A belt roller runs on a fixed axle between two plates that are 66 mm apart. Measured from the rear plate, the axle has a shoulder at 32 mm and then a 15 mm seat to its end at 66 mm, where the front plate is screwed against it. Two 6202 bearings and a 4 mm spacer fill the first 26 mm of the seat. Their inner rings are 22 mm across, and the outer rings turn. Your part keeps the bearings from wandering forwards in the space that is left. The front plate must always seat on the axle's end, never on this part. Side forces are only those of a slightly wandering belt. It slides on by hand at assembly. Each robot takes two, which makes 600 a year.

Eight millimetres are left between the front bearing and the plate. I make the sleeve 7.6 mm long, so 0.4 mm of float remains. A full 8 mm sleeve could touch the plate first, with the tolerances of bearings and spacer added up, and lift it off the axle.

The outside is 20 mm. That bears on the inner ring, which is 22 mm across, and stays away from the seal and the turning outer ring. The bore is 15.25 mm, which slides freely over the 15 mm seat.

A plain ring at 600 a year is a bar-lathe job: free-cutting steel, turned, bored and parted off in one clamping, then zinc plated against rust.

The part in OpenSCAD (millimetres):

```openscad
// Idler sleeve.

$fn = 96;

SPAN = 66;
BELT_Y = -45;
IDLER_W = 26;
AXLE_D = 20;
AXLE_FLOAT = 0.4;
COLLAR_BORE = 15.25;

eps = 0.01;

length = SPAN + BELT_Y - IDLER_W / 2 - AXLE_FLOAT;

difference() {
    cylinder(d = AXLE_D, h = length);
    translate([0, 0, -eps])
        cylinder(d = COLLAR_BORE, h = length + 2 * eps);
}
```
